A robot's head turns on one servo and nods on a second, and this bracket carries the second on the first. The datum is the centre of the lower servo's horn, which faces up and has four M2.5 threads on a 22 mm circle. The nodding axis is level and lies 48.4 mm above. The upper servo's flat back stands upright, 22 mm to one side of the datum. It has four M2.5 threads 13.5 mm to each side of the middle, at heights of 56.4 and 88.4 mm. Either servo can stall at 10 N m. A collar round the neck leaves a radius of about 40 mm while the bracket turns by 60° each way. One goes into each robot, 100 a year.

Two flat faces at a right angle do the job, so this is a plain angle, 36 mm wide. The foot is 4 mm thick and lies on the horn. The upright is 6 mm thick and 94 high, and covers the servo's back up to its highest screws. As it turns, its far corner sweeps a radius of √(28² + 18²) = 33 mm, inside the collar.

A stalled nod twists the foot between horn and upright: 3 × 10,000 / (36 × 4²) = 52 MPa. 6061 aluminium carries that with a good margin, so nothing stronger is needed. A 5.5 mm fillet eases the inner corner, where the twist passes into the upright.

I mill it from a block, which keeps the faces flat and square for the nodding axis. Clearance holes of 2.9 mm take the eight screws.

The model, in build123d:

```python
"""Neck post."""

import math
from build123d import *

SCREWS = {2: (0.4, 2.4, 3.8, 1.5), 2.5: (0.45, 2.9, 4.5, 2), 3: (0.5, 3.4, 5.5, 2.5), 4: (0.7, 4.5, 7, 3), 5: (0.8, 5.5, 8.5, 4),
          6: (1, 6.6, 10, 5), 8: (1.25, 9, 13, 6), 10: (1.5, 11, 16, 8), 12: (1.75, 13.5, 18, 10)}
NECK_Z, NOD_Z = 1485, 1580
SERVO = (33.5, 58.5, 44)
HORN = (26, 2.6)
HORN_PCD = 22
SERVO_SCREWS = [(s * 13.5, y) for s in (1, -1) for y in (8, 40)]
NECK_TOP = NECK_Z + SERVO[2] + HORN[1]
DOWN = (Align.CENTER, Align.CENTER, Align.MAX)
X, Y, Z = Vector(1, 0, 0), Vector(0, 1, 0), Vector(0, 0, 1)


def on(point, normal):
    """A place on a face, with z pointing out of it."""
    return Plane(point, z_dir=normal).location


def polar(radius, angle, z=0):
    return Vector(radius * math.cos(math.radians(angle)), radius * math.sin(math.radians(angle)), z)


def circle_of(pcd, count, z, normal=Z, start=0, frame=Location()):
    return [frame * on(polar(pcd / 2, start + 360 * k / count, z), normal) for k in range(count)]


def rounded_loop(corners):
    """A closed wire through corners (point, radius)."""
    spans = []
    for (before, _), (here, radius), (after, _) in zip([corners[-1], *corners], corners, [*corners[1:], corners[0]]):
        back, ahead = (before - here).normalized(), (after - here).normalized()
        half = math.radians(back.get_angle(ahead)) / 2
        reach = radius / math.tan(half)
        spans.append((here + back * reach, here + (back + ahead).normalized() * (radius / math.sin(half) - radius), here + ahead * reach) if radius else (here,))
    edges = []
    for span, following in zip(spans, spans[1:] + spans[:1]):
        if len(span) > 1:
            edges.append(Edge.make_three_point_arc(*span))
        if (span[-1] - following[0]).length > 1e-5:
            edges.append(Edge.make_line(span[-1], following[0]))
    return Wire(edges)


def rounded_wire(corners):
    """A flat outline through corners (u, v) or (u, v, radius)."""
    return rounded_loop([(Vector(u, v), radius[0] if radius else 0) for u, v, *radius in corners])


def outline(corners):
    return Face(rounded_wire(corners))


def prism(corners, axis, start, end, mode=Mode.ADD):
    """Extrudes an outline along x (corners y, z), y (corners x, z) or z (corners x, y)."""
    plane, way = {"x": (Plane.YZ, X), "y": (Plane.XZ, Y), "z": (Plane.XY, Z)}[axis]
    return extrude(Pos(way * start) * (plane * outline(corners)), abs(end - start), dir=way * (1 if end > start else -1), mode=mode)


def bore(places, d, depth):
    with Locations(*places):
        Cylinder(d / 2, depth, align=DOWN, mode=Mode.SUBTRACT)


def screw_holes(seats, m, grip, sunk=0):
    """Clearance holes under the seats of screw heads, with counterbores above them."""
    bore(seats, SCREWS[m][1], grip)
    if sunk:
        bore([seat * Pos(0, 0, sunk) for seat in seats], SCREWS[m][2] + 0.7, sunk)


NOD_SERVO = Plane((SERVO[2] / 2, 0, NOD_Z - NECK_TOP), Y, X).location

back = -SERVO[2] / 2
with BuildPart() as neck:
    prism([(16, 0), (16, 4), (back, 4, 5.5), (back, 94), (back - 6, 94), (back - 6, 0)], "y", -18, 18)
    screw_holes(circle_of(HORN_PCD, 4, 4, start=45), 2.5, 4)
    screw_holes([NOD_SERVO * on((x, y, -SERVO[2] - 6), -Z) for x, y in SERVO_SCREWS], 2.5, 6)

result = neck.part
```
